We need 20,000 housings a year to hold a servo motor's brake, rear bearing and encoder, sealed to IP55 at 70 °C, under 0.6 N m of brake torque and 79 N along the shaft. From the front face and axis, with angles from the lead side, counter-clockwise seen from the rear, it meets a 52.97 mm spigot 1.7 mm long; a 2 mm dowel (radius 29.5, 250°); a 50 mm brake seated 22.5 mm deep on three M3 (radius 21.5, 105°); a 22 × 7 mm bearing from that depth, with three M2.5 retainer screws (radius 14.5, 105°); three M3 running forward (radius 22.2, 70°); three M2.5 encoder posts at 28.4 mm (radius 21.5, 45°), the first two with 4.5 mm feet; and a cover with four M3 in 5.8 mm pegs (radius 30, 60°), each set evenly spaced. It stays within 60 mm square, clear of 8.5 mm screw heads at ±24.75, ±24.75 mm.

So many seats and bosses in one shell, at 20,000 a year, suit a die casting in A380. The outside narrows toward the rear, and the brake's room narrows toward its 3 mm cross wall, so the die opens along the axis. Blind cores in the lobes take out lumps that would shrink and turn porous.

The 53 mm register, the 50.3 mm brake seat and the 22 mm bearing bore are turned in one chucking, so brake and bearing share the motor's axis. The bearing's boss ends 0.2 mm short of the bearing, 29.3 mm from the front face, so that a retainer can press on it. The boss end and the encoder's pads are held to ±0.03 mm from the brake's seat. A bearing 0.12 mm narrow in the highest boss then keeps 0.2 - 0.03 - 0.12 = 0.05 mm of squeeze; with a boss only 0.15 mm short it would have none.

Two 4.5 mm reamed seats place the encoder; the third pad is plain, so it fits only one way.

The part in build123d (millimetres):

```python
"""Brake housing."""

import functools
import math
from build123d import *

SIDE = 60
RELIEF = 20  # from the axis to the walls of the corner reliefs
EDGE_R, ROOT_R = 2.5, 3
FLANGE_L = 9.5
FRAME_L = 25.5
BRACKET_L = 8
HOUSING_L = 28.4
FRAME_Z = FLANGE_L
BRACKET_Z = FRAME_Z + FRAME_L
HOUSING_Z = BRACKET_Z + BRACKET_L
SCREW_R = 30
TIE_ANGLE, COVER_ANGLE = 30, 60
M3_CLEAR = 3.4
DOWEL_DEPTH = 3.5
DOWEL_R = 29.5
DOWEL_ANGLE = 250
DOWEL_SLIP_D = 2.1  # a dowel fits one piece, and is free in the next, which its spigot centres
STOCK = 0.5  # on the machined faces of the die castings
DRAFT, CORE_DRAFT = 1, 3
LEAD_IN = 0.3
LOBE_CORE_D = 4.5
BEARING_D = 22
BEARING_W = 7
REGISTER_D = 53
BRAKE_R = 21.5
YOKE_SCREW_ANGLE = 105
YOKE_D = 50
YOKE_PLAY = 0.3
REAR_BEARING_Z = 65.5
FLAT_DRAFT, RELIEF_DRAFT = 0.5, 1.2
REGISTER_DEPTH, HOUSING_ROOM_D, HOUSING_DRAFT, YOKE_SEAT_L = 2.2, 52.6, 2, 3
WALL_Z, WALL_T, REAR_ROOM_D, REAR_BOSS_D = REAR_BEARING_Z - HOUSING_Z, 3, 51, 26
LUG_R, LUG_D, PAD_D, HOUSING_CORE_DEPTH = 14.5, 5.6, 7, 13
HOUSING_SCREW_R, HOUSING_SCREW_ANGLE, SPOT_FACE = 22.2, 70, 0.3  # three screws under the cover pass the brake and hold the housing to the bracket
COVER_TAP_DEPTH, COVER_DRILL_DEPTH = 10, 11.5
RETAINER_NIP = 0.2  # the narrowest bearing of ISO 492 still stands 0.05 proud of the highest boss, so that the retainer clamps it
POST_R = 21.5
POST_ANGLE = 45
FOOT_SEAT_D = 4.5
FOOT_DRILL = 4.3
FOOT_H = 1
PEG_D, PEG_SUNK, PEG_PLAY = 5.8, 1.5, 0.3  # each peg bears on 15 mm2, as much as its screw's head


def tan(degrees):
    return math.tan(math.radians(degrees))


def polar(radius, angle):
    return radius * math.cos(math.radians(angle)), radius * math.sin(math.radians(angle))


def circle_of(radius, count, first):
    return [polar(radius, first + 360 * k / count) for k in range(count)]


def at_height(points, z):
    return [(x, y, z) for x, y in points]


COVER_HOLES = circle_of(SCREW_R, 4, COVER_ANGLE)
TIE_LOBES = circle_of(SCREW_R, 4, TIE_ANGLE)
HOUSING_HOLES = circle_of(HOUSING_SCREW_R, 3, HOUSING_SCREW_ANGLE)
YOKE_HOLES = circle_of(BRAKE_R, 3, YOKE_SCREW_ANGLE)
LUG_HOLES, POST_HOLES = circle_of(LUG_R, 3, YOKE_SCREW_ANGLE), circle_of(POST_R, 3, POST_ANGLE)
DIAMOND_FOOT, ROUND_FOOT, PLAIN_POST = POST_HOLES
FOOT_SEATS = [DIAMOND_FOOT, ROUND_FOOT]
DOWEL_AT = polar(DOWEL_R, DOWEL_ANGLE)
UP, DOWN = (Align.CENTER, Align.CENTER, Align.MIN), (Align.CENTER, Align.CENTER, Align.MAX)


def shape_of(points, plane):
    """A sketch through points; a third number rounds that corner."""
    with BuildSketch(plane) as sketch:
        with BuildLine():
            Polyline(*[p[:2] for p in points], close=True)
        make_face()
        for x, y, radius in (p for p in points if len(p) > 2):
            fillet(sketch.vertices().sort_by_distance((x, y, 0))[0], radius)
    return sketch.sketch


def half_section(points):
    """Half a section, as (radius, z), to revolve about z."""
    return shape_of(points, Plane.XZ)


def turned_by(points, angle):
    c, s = polar(1, angle)
    return [(p[0] * c - p[1] * s, p[0] * s + p[1] * c, *p[2:]) for p in points]


def body_outline(z, flat=SIDE / 2, relief=RELIEF, edge=EDGE_R, root=ROOT_R):
    """The square with its four corner reliefs."""
    corner = [(flat, relief, edge), (relief, relief, root), (relief, flat, edge)]
    return shape_of([p for k in range(4) for p in turned_by(corner, 90 * k)], Plane.XY.offset(z))


def drilled_hole(d, depth, drill, drill_depth):
    """Half section of a tapped or reamed blind hole from z = 0 down, with the drill's point."""
    return half_section([(0, 0), (d / 2, 0), (d / 2, -depth), (drill / 2, -depth), (drill / 2, -drill_depth), (0, -drill_depth - drill / 2 / tan(59))])


def blind_hole(d, depth, drill, drill_depth):
    with BuildPart() as hole:
        revolve(drilled_hole(d, depth, drill, drill_depth), Axis.Z)
    return hole.part


def dowel_hole():
    with BuildPart() as hole:
        revolve(half_section([(0, 0), (DOWEL_SLIP_D / 2, 0), (DOWEL_SLIP_D / 2, -DOWEL_DEPTH), (0, -DOWEL_DEPTH - DOWEL_SLIP_D / 2 / tan(59))]), Axis.Z)
    return hole.part


def core_pin(d, depth):
    """The room that a drafted pin leaves in a casting, from z = 0 down."""
    with BuildPart() as pin:
        revolve(half_section([(0, 0), (d / 2, 0), (d / 2 - depth * tan(CORE_DRAFT), -depth, 0.8), (0, -depth)]), Axis.Z)
    return pin.part


def facing_front(points, z):
    return [Location((x, y, z), (180, 0, 0)) for x, y in points]


FAR = 45  # clear of the housing's corners


def cut_away(profile, z):
    """Half section of what a lathe tool takes off between its profile and the plane z."""
    return half_section([*profile, (profile[-1][0], z), (profile[0][0], z)])


def bored_out(profile, z=None):
    """Half section of a bore, from its profile to the axis."""
    ends = [(profile[-1][0], z), (0, z)] if z is not None else [(0, profile[-1][1])]
    return half_section([(0, profile[0][1]), *profile, *ends])


BOSS_END = WALL_Z + BEARING_W - RETAINER_NIP
HOUSING_BORE = [(REGISTER_D / 2 + LEAD_IN, 0), (REGISTER_D / 2, LEAD_IN), (REGISTER_D / 2, REGISTER_DEPTH), (YOKE_D / 2 + 1, REGISTER_DEPTH)]
YOKE_SEAT = [((YOKE_D + YOKE_PLAY) / 2 + 0.4, WALL_Z - YOKE_SEAT_L), ((YOKE_D + YOKE_PLAY) / 2, WALL_Z - YOKE_SEAT_L + 0.4), ((YOKE_D + YOKE_PLAY) / 2, WALL_Z), (BEARING_D / 2, WALL_Z), (BEARING_D / 2, BOSS_END - LEAD_IN), (BEARING_D / 2 + LEAD_IN, BOSS_END)]
HOUSING_REAR = [(BEARING_D / 2 - 2, BOSS_END), (LUG_R + LUG_D / 2 + 0.3, BOSS_END), (LUG_R + LUG_D / 2 + 0.3, HOUSING_L), (FAR, HOUSING_L)]


def housing_front_room():
    """The brake's room and the bearing's bore as cast, from the front."""
    step, lean = WALL_Z - YOKE_SEAT_L, tan(HOUSING_DRAFT)
    seat, bore = YOKE_D / 2 - STOCK / 2, BEARING_D / 2 - STOCK / 2
    return half_section([(0, -STOCK), (HOUSING_ROOM_D / 2, -STOCK), (HOUSING_ROOM_D / 2 - (step + STOCK) * lean, step), (seat, step + 0.5), (seat - 0.15, WALL_Z - STOCK, 0.8), (bore, WALL_Z - STOCK),
                         (bore - (BEARING_W + 2 * STOCK) * tan(4), BOSS_END + STOCK), (0, BOSS_END + STOCK)])


HOUSING_FRONT_CORES = facing_front(TIE_LOBES + COVER_HOLES, -STOCK)


@functools.cache
def housing_casting():
    top, floor, lean = HOUSING_L + STOCK, WALL_Z + WALL_T, tan(CORE_DRAFT)
    flat, relief = (top + STOCK) * tan(FLAT_DRAFT), (top + STOCK) * tan(RELIEF_DRAFT)
    with BuildPart() as casting:
        loft([body_outline(-STOCK), body_outline(top, SIDE / 2 - flat, RELIEF - relief)], ruled=True)
        revolve(half_section([(0, floor), (REAR_ROOM_D / 2 - 0.2, floor, 0.8), (REAR_ROOM_D / 2, top), (0, top)]), Axis.Z, mode=Mode.SUBTRACT)
        # the bearing's boss with lugs for its retainer, and pads for the encoder
        with BuildSketch(Plane.XY.offset(floor)) as boss:
            Circle(REAR_BOSS_D / 2)
            with Locations(*LUG_HOLES):
                Circle(LUG_D / 2)
            fillet([v for v in boss.vertices() if any(1 < math.dist((v.X, v.Y), lug) < LUG_D for lug in LUG_HOLES) and abs(math.hypot(v.X, v.Y) - REAR_BOSS_D / 2) < 0.01], 1)
        extrude(amount=BOSS_END + STOCK - floor, taper=2 * DRAFT)
        fillet(casting.edges().filter_by_position(Axis.Z, floor - 0.01, floor + 0.01).filter_by(lambda edge: (edge @ 0.5 - Vector(0, 0, floor)).length < POST_R), 0.6)
        with BuildSketch(Plane.XY.offset(floor)):
            with PolarLocations(POST_R + 1.5, 3, POST_ANGLE):
                SlotCenterToCenter(3, PAD_D)
        extrude(amount=top - floor, taper=CORE_DRAFT)
        revolve(housing_front_room(), Axis.Z, mode=Mode.SUBTRACT)
        with Locations(*at_height(TIE_LOBES, top), *HOUSING_FRONT_CORES):
            add(core_pin(LOBE_CORE_D, HOUSING_CORE_DEPTH), mode=Mode.SUBTRACT)
    return casting.part


with BuildPart() as housing:
    add(housing_casting())
    revolve(cut_away([(0, 0), (FAR, 0)], -2 * STOCK), Axis.Z, mode=Mode.SUBTRACT)
    revolve(cut_away(HOUSING_REAR, 2 * HOUSING_L), Axis.Z, mode=Mode.SUBTRACT)
    revolve(bored_out(HOUSING_BORE), Axis.Z, mode=Mode.SUBTRACT)
    revolve(bored_out(YOKE_SEAT), Axis.Z, mode=Mode.SUBTRACT)
    with Locations(*at_height(COVER_HOLES, HOUSING_L - PEG_SUNK)):
        Cylinder((PEG_D + PEG_PLAY) / 2, PEG_SUNK, align=UP, mode=Mode.SUBTRACT)
        add(blind_hole(3, COVER_TAP_DEPTH, 2.5, COVER_DRILL_DEPTH), mode=Mode.SUBTRACT)
    with Locations(*at_height(POST_HOLES, HOUSING_L)):
        Cylinder(2.5 / 2, HOUSING_L - WALL_Z, align=DOWN, mode=Mode.SUBTRACT)
    with Locations(*at_height(FOOT_SEATS, HOUSING_L)):
        Cylinder(FOOT_DRILL / 2, FOOT_H + 0.6, align=DOWN, mode=Mode.SUBTRACT)
        Cylinder(FOOT_SEAT_D / 2, FOOT_H + 0.1, align=DOWN, mode=Mode.SUBTRACT)
    with Locations(*at_height(YOKE_HOLES + HOUSING_HOLES, WALL_Z)):
        Cylinder(M3_CLEAR / 2, WALL_T, align=UP, mode=Mode.SUBTRACT)
    with Locations(*at_height(HOUSING_HOLES, WALL_Z + WALL_T - SPOT_FACE)):
        Cylinder((PEG_D + PEG_PLAY) / 2, WALL_T, align=UP, mode=Mode.SUBTRACT)
    with Locations(*at_height(LUG_HOLES, WALL_Z)):
        Cylinder(2.5 / 2, BEARING_W, align=UP, mode=Mode.SUBTRACT)
    with Locations(*facing_front([DOWEL_AT], 0)):
        add(dowel_hole(), mode=Mode.SUBTRACT)

result = housing.part
```
